Wires pass through the hollow shaft of a robot's forearm drive, which spins at up to 3,750 rpm. Something has to keep them off it.

The forearm's end wall is 7 mm thick, with a 13 mm bore. The spinning bore, 14 mm in diameter, begins 1 mm behind its rear face and ends 51.5 mm behind it, past gear and pulley. The pulley's screw heads stand 3 mm further. Two wire bundles of up to 4.6 mm each go through side by side, and they twist by 200° each way as the forearm rolls. Their bare contacts are threaded through at assembly. In front of the wall there is free room.

The part stays with the forearm and must neither turn nor creep along the bore. The place is closed and dry. Build rate: 1,200 a year.

Everything happens between a 14 mm bore that spins and about 9.2 mm of wires. I split that into a 10.5 mm bore, a 1 mm wall and 0.75 mm of air all round: a tube 12.5 mm in diameter.

It is turned from 6061, held by the tailstock because it is long and slim, then drilled and parted off. A seat of 13.04 mm presses into the wall's 13 mm bore and holds it without screws. A 17 mm collar, 2 mm thick, stops it at the right depth.

From the collar it reaches back 62 mm, which is 55 past the wall. That covers the spinning bore and ends 0.5 mm beyond the screw heads. Both mouths are chamfered, since the wires rub there with every roll, and the tube is painted dark grey. The seat is masked and stays bare: a coat of only 0.03 mm would add 0.06 mm to its 0.04 mm of interference.

CAD program (CadQuery, mm):

```python
"""Roll tube. z = 0 is the wall's front face, where the collar stops; z points forward, so the wall's rear face is at z = -7."""

import cadquery as cq

PRESS = 0.04
REDUCER_BORE = {"J1": 21, "J4": 14}
OUTPUT_WEB = {"J1": 6, "J2": 6, "J3": 4, "J4": 7, "J5": 3, "J6": 5}  # metal under the output screws


def turned(*profile):
    """A body of revolution about z, through (diameter, z) or (diameter, z, chamfer)."""
    points = []
    for k, p in enumerate(profile):
        here, neighbours = cq.Vector(p[0] / 2, p[1]), (profile[k - 1], profile[(k + 1) % len(profile)])
        points += [here + (cq.Vector(q[0] / 2, q[1]) - here).normalized() * p[2] for q in neighbours] if len(p) > 2 else [here]
    return cq.Workplane("XZ").polyline(points).close().revolve(360, (0, 0, 0), (0, 1, 0))


TUBE_BORE = {"J1": 17, "J4": 10.5}
j = "J4"
length = 62

seat, hole = REDUCER_BORE[j] - 1, TUBE_BORE[j]
tube = turned((hole, 2, 1), (seat + 4, 2, 0.3), (seat + 4, 0), (seat + PRESS, 0), (seat + PRESS, 1 - OUTPUT_WEB[j]),
              (seat - 0.5, -OUTPUT_WEB[j]), (seat - 0.5, -length, 0.3), (hole, -length, 0.5))

result = tube
```
